Each jaw pivot of a log grapple has a 60 mm pin with a flat teardrop head outside the frame, and this part must stop that head from turning, since bush friction can twist the pin with about 1 kNm. Measured from the pin's axis, the head has a round end of 44 mm radius and a point of 16 mm radius centred 54 mm away; it is 12 mm thick and lies on a flat 10 mm S355 frame plate. The pin is pulled out along its axis for service, in mud and among logs, nothing may stand out more than 20 mm from the plate, and 800 are needed a year.

Only the point of the head can resist turning; its round end would simply slide. So the keeper is a horseshoe round the point, cut off 22 mm from the pin's axis, and the head still goes in and out axially.

It follows the teardrop with 0.5 mm of clearance. The flank of the point bears at a lever of about 46 mm, so the pin can turn roughly 0.6° before it stops, and 1 kNm becomes some 22 kN. A band 14 mm wide and 12 mm thick takes that and leaves a long outer edge for welding to the frame.

The thickness equals the head's, so logs that come over the keeper don't catch the edge of the point. The head's round end stays bare, a 12 mm step that logs can strike; that is within the 20 mm allowed, and a push square to the round edge goes through the pin's axis and doesn't turn it. A flat profile needs only laser cutting, and S355 welds to the frame plate without preheat.

CAD program (CadQuery, mm):

```python
"""Pin keeper. A horseshoe round the point of the pin's head, which keeps the pin from turning."""

import math
import cadquery as cq

HEAD_R, HEAD_TIP_R, HEAD_REACH, HEAD_T, KEEPER_WIDTH = 44, 16, 54, 12, 14


def teardrop(grow=0.0):
    r, tip_r = HEAD_R + grow, HEAD_TIP_R + grow
    normal = math.acos((r - tip_r) / HEAD_REACH)
    c, s = math.cos(normal), math.sin(normal)
    return (
        cq.Workplane("XY")
        .moveTo(r * c, r * s)
        .threePointArc((-r, 0), (r * c, -r * s))
        .lineTo(HEAD_REACH + tip_r * c, -tip_r * s)
        .threePointArc((HEAD_REACH + tip_r, 0), (HEAD_REACH + tip_r * c, tip_r * s))
        .close()
    )


keeper = teardrop(KEEPER_WIDTH + 0.5).extrude(HEAD_T).cut(teardrop(0.5).extrude(HEAD_T))
keeper = keeper.intersect(
    cq.Workplane("XY", origin=(HEAD_R / 2, 0, 0))
    .box(HEAD_REACH + HEAD_R, 4 * HEAD_R, HEAD_T, centered=(False, True, False))
)

result = keeper
```
